- Closes the end of a patrol robot's lower body and holds its lamps and distance sensors. Front and rear are to be the same piece.
- Datum: floor, middle of the robot; x across, y outward, z up; sizes to the sheet's inside.
- Top cover: its edge at z = 454 runs across at y = 602 for x = ±250, then slants back to x = ±311, y = 537.
- Side panels: steel, end at x = ±311, y = 537, from z = 403 to 454.
- Lamps: two lenses, put in from behind, each framed by a rubber rim 2.5 wide; lens and rim together fill an opening from x = 143 to 236 and z = 368 to 410, mirrored.
- Sensors: four, snapped into 22 mm holes at z = 418: two at x = ±126, one in the middle of each slanted corner, square to it.
- Keep above z = 290, where the charging contacts' box stands.
- Rain, light knocks. 200 a year.

The top cover's edge has three straight runs at this end, so one sheet with two bends of 47° follows it. It is 1.5 mm DC01 steel, laser-cut and folded, because it is welded to steel panels and coated with them. No press tool is needed for 200 pieces.

The front is 500 wide between the bends, and a slanted cheek on each side ends where the side panel begins. The lower edge rises from z = 345 in the middle to 372 at the bends and 403 at the sides, where it meets the side panel's end. Free edges stand back 0.1 for the weld.

All openings are cut in the flat. The cheeks' sensor holes stay 33 mm from the bends, so folding does not pull them oval, and 15 mm of sheet remains between lamp and sensor. The lamp openings have rounded corners. The middle stays closed: the robot has no horn there, so slots for one, up to 44 wide, would only let rain in.

The part in CadQuery (millimetres):

```python
"""Fascia."""

import math
import cadquery as cq

COVER_T = 1.5
COVER_X = 311
COVER_CORNER = 537
COVER_NOSE = (250, 602)
COVER_EDGE = 454
COVER_CHIN = [403, 372, (112, 345)]
LAMP, SONAR_X, SONAR_Z, SONAR_HOLE = [(144, 369), (160, 368), (178, 388), (224, 397), (236, 410), (152, 410), (143, 394)], 126, 418, 22
BEND_R = COVER_T  # inner radius of the bends
GAP = 0.1  # free edges stand back by this, for the weld

CORNER_OUT = cq.Vector(COVER_NOSE[1] - COVER_CORNER, COVER_X - COVER_NOSE[0], 0).normalized()


def make_fascia():
    (x, y), (cheek, corner, chin) = COVER_NOSE, COVER_CHIN
    top = COVER_EDGE - GAP
    width = math.hypot(COVER_X - x, y - COVER_CORNER)
    setback = BEND_R * math.tan(math.acos(CORNER_OUT.y) / 2)

    # Front plate, with its sonar holes
    slope = (corner - chin[1]) / (x - chin[0])
    rise = GAP * math.hypot(1, slope)
    side = x - setback
    half = [
        (chin[0] + (GAP - rise) / slope, chin[1] + GAP),
        (side, corner - setback * slope + rise),
        (side, top),
    ]
    plate = (
        cq.Workplane("XZ", origin=(0, y, 0))
        .polyline(half + [(-a, b) for a, b in half[::-1]])
        .close()
        .pushPoints([(-SONAR_X, SONAR_Z), (SONAR_X, SONAR_Z)])
        .circle(SONAR_HOLE / 2)
        .extrude(-COVER_T)
    )

    # Corner flange, with its sonar hole
    slope = (cheek - corner) / width
    rise = GAP * math.hypot(1, slope)
    low = corner + setback * slope + rise
    end = width - GAP
    flange = (
        cq.Workplane(cq.Plane((x, y, 0), (COVER_X - x, COVER_CORNER - y, 0), CORNER_OUT * -1))
        .polyline([(setback, low), (end, corner + end * slope + rise), (end, top), (setback, top)])
        .close()
        .moveTo(width / 2, SONAR_Z)
        .circle(SONAR_HOLE / 2)
        .extrude(-COVER_T)
    )

    # Bend between them, drawn about its axis
    outer = BEND_R + COVER_T
    middle = (CORNER_OUT + cq.Vector(0, 1, 0)).normalized()
    bend = (
        cq.Workplane("XY", origin=(side, y - BEND_R, low))
        .moveTo(0, BEND_R)
        .lineTo(0, outer)
        .threePointArc((middle.x * outer, middle.y * outer), (CORNER_OUT.x * outer, CORNER_OUT.y * outer))
        .lineTo(CORNER_OUT.x * BEND_R, CORNER_OUT.y * BEND_R)
        .threePointArc((middle.x * BEND_R, middle.y * BEND_R), (0, BEND_R))
        .close()
        .extrude(top - low)
    )

    # Lamp opening
    outline = cq.Sketch().polygon(LAMP + LAMP[:1]).vertices().fillet(2)
    lamp = cq.Workplane("XZ", origin=(0, y, 0)).placeSketch(outline).extrude(5, both=True)

    wing = bend.union(flange)
    return (
        plate.union(wing)
        .union(wing.mirror("YZ"))
        .cut(lamp)
        .cut(lamp.mirror("YZ"))
    )


result = make_fascia()
```
